The motor angle of a robot joint is read from a magnetic ring at the rear of its shaft. This piece holds that ring. Zero is the rear face of the shaft's steel hub; distances run rearward.

- Hub: bore Ø24.97, free for 2 mm ahead of zero; M2 threads on Ø28.5, at 45° and every 90° on.
- Code ring: 42 × 56 × 1 mm, 4 g, bonded, its rear face at 7.4 mm. Nothing may stand behind that face.
- Fixed brake plate: bore Ø40, up to 1.4 mm.
- Inside turns a slower hub: Ø28 from 2.1 to 5.4 mm and Ø35.6 from there to 7.1 mm, on a Ø21 tube. Two set screws 90° apart, at 4 mm, must be reached with a key from outside.

It spins at up to 2,592 rpm and comes off with hand tools for brake repairs. 600 pieces a year are wanted.

The load is a 4 g ring, so true running and room matter more than strength. The carrier is a thin cup turned from 6061 and anodised. Its spigot and body are turned first and then hold it while the ring's seat is cut.

A Ø24.94 spigot, 1.5 mm long, centres it in the hub with 0.03 mm of play. Four countersunk M2 screws go through a 1.7 mm web, so their heads stay clear of the slower hub. The body is Ø39 outside and Ø37 inside. That leaves 0.5 mm to the brake plate, 0.7 mm to the inner hub and a 1 mm wall.

At the rear a 1 mm flange backs the ring, and a Ø41.95 spigot centres it and ends 0.3 mm short of its rear face. Four Ø2.4 holes in the wall, at 22.5° and every 90° on, pass the key between the screws.

The part in FreeCAD (millimetres):

```python
"""Code ring carrier. Holds the motor's code ring, and unscrews for a change of linings. A key reaches the output hub's set screws through its wall.
The origin lies in the code ring's rear face and z points forward, so the steel hub's rear face is at z = 7.4."""

import math
import FreeCAD as App
import Part
from FreeCAD import Vector

FINE_SLIP = 0.03
HUB_PRESS = 0.04
SEAT = 0.01  # k5 journal under a bearing's inner ring
BOND = 0.05  # room for retaining compound
EDGE, LEAD = 0.2, 0.3  # broken edge, lead-in
CLEAR = {2: 2.2, 2.5: 2.9, 3: 3.4}  # clearance holes
OD = 90
HUB_H = 6
COVER_H = 21
Z_SEAM = HUB_H + COVER_H
REAR_BEARING = (25, 37, 7)
COUNTERSINK_D = 4.5
SKIRT_H = 5
Z_SHELF = Z_SEAM + SKIRT_H
EAR_T = 2.5
AIR_GAP = 0.2
ARMATURE_T = 2
LINING_T = 0.5
BRAKE_CORE_T = 1
DRIVE_HUB_BORE = REAR_BEARING[0] + SEAT - HUB_PRESS
FLATS_LEAD = 0.5
Z_POLE = Z_SHELF - EAR_T
Z_ARMATURE = Z_POLE - AIR_GAP - ARMATURE_T
Z_BRAKE_CORE = Z_ARMATURE - LINING_T - BRAKE_CORE_T
Z_FLATS = Z_BRAKE_CORE - FLATS_LEAD - 0.1
MOTOR_CODE = (42, 56)
CODE_T = 1
CARRIER_D, CARRIER_ROOM_D, CARRIER_BORE, CARRIER_T, CARRIER_H, CARRIER_SPIGOT_H, HUB_WEB = 39, 37, 22.5, 1.7, 6.4, 1.5, 1
KEYHOLE_D = 2.4
KEYHOLE_ANGLE = 22.5
Z_CODE_SEAT = Z_FLATS - CARRIER_H
Z_CODE = Z_CODE_SEAT - CODE_T
Z_SET_SCREW = Z_CODE_SEAT + HUB_WEB + KEYHOLE_D / 2 + 0.2


def polar(radius, angle):
    """The point at that radius and angle."""
    return radius * math.cos(math.radians(angle)), radius * math.sin(math.radians(angle))


def circle_of(diameter, count, start=0):
    return [polar(diameter / 2, start + 360 * k / count) for k in range(count)]


CARRIER_BCD = 28.5
CARRIER_HOLES = circle_of(CARRIER_BCD, 4, 45)
KEYHOLE_ANGLES = [KEYHOLE_ANGLE + 90 * k for k in range(4)]
CARRIER = [
    (MOTOR_CODE[0] - BOND, Z_CODE + LEAD, EDGE), (MOTOR_CODE[0] - BOND, Z_CODE_SEAT), (MOTOR_CODE[1], Z_CODE_SEAT),
    (MOTOR_CODE[1], Z_CODE_SEAT + HUB_WEB), (CARRIER_D, Z_CODE_SEAT + HUB_WEB), (CARRIER_D, Z_FLATS, EDGE),
    (DRIVE_HUB_BORE - FINE_SLIP, Z_FLATS), (DRIVE_HUB_BORE - FINE_SLIP, Z_FLATS + CARRIER_SPIGOT_H, LEAD), (CARRIER_BORE, Z_FLATS + CARRIER_SPIGOT_H),
    (CARRIER_BORE, Z_FLATS - CARRIER_T), (CARRIER_ROOM_D, Z_FLATS - CARRIER_T), (CARRIER_ROOM_D, Z_CODE + LEAD)]


def section(points, datum=0):
    """A half section in the XZ plane, with the height datum at the origin."""
    corners = [Vector(p[0] / 2, 0, p[1] - datum) for p in points]
    outline = []
    for i, (point, corner) in enumerate(zip(points, corners)):
        if len(point) > 2:
            for neighbour in (corners[i - 1], corners[(i + 1) % len(corners)]):
                outline.append(corner + (neighbour - corner).normalize() * point[2])
        else:
            outline.append(corner)
    return Part.Face(Part.makePolygon(outline + outline[:1]))


def radial_holes(angles, diameter, z):
    """Cutters for holes from the axis outward."""
    return [Part.makeCylinder(diameter / 2, OD / 2, Vector(0, 0, z), Vector(*polar(1, angle), 0)) for angle in angles]


carrier = section(CARRIER, Z_CODE).revolve(Vector(0, 0, 0), Vector(0, 0, 1), 360)

cutters = radial_holes(KEYHOLE_ANGLES, KEYHOLE_D, Z_SET_SCREW - Z_CODE)
hole_r, sink_r = CLEAR[2] / 2, COUNTERSINK_D / 2
for x, y in CARRIER_HOLES:
    base = Vector(x, y, Z_FLATS - CARRIER_T - Z_CODE)
    cutters.append(Part.makeCylinder(hole_r, CARRIER_T, base))
    cutters.append(Part.makeCone(sink_r, hole_r, sink_r - hole_r, base))

for cutter in cutters:
    carrier = carrier.cut(cutter)

result = carrier
Part.show(result)
```
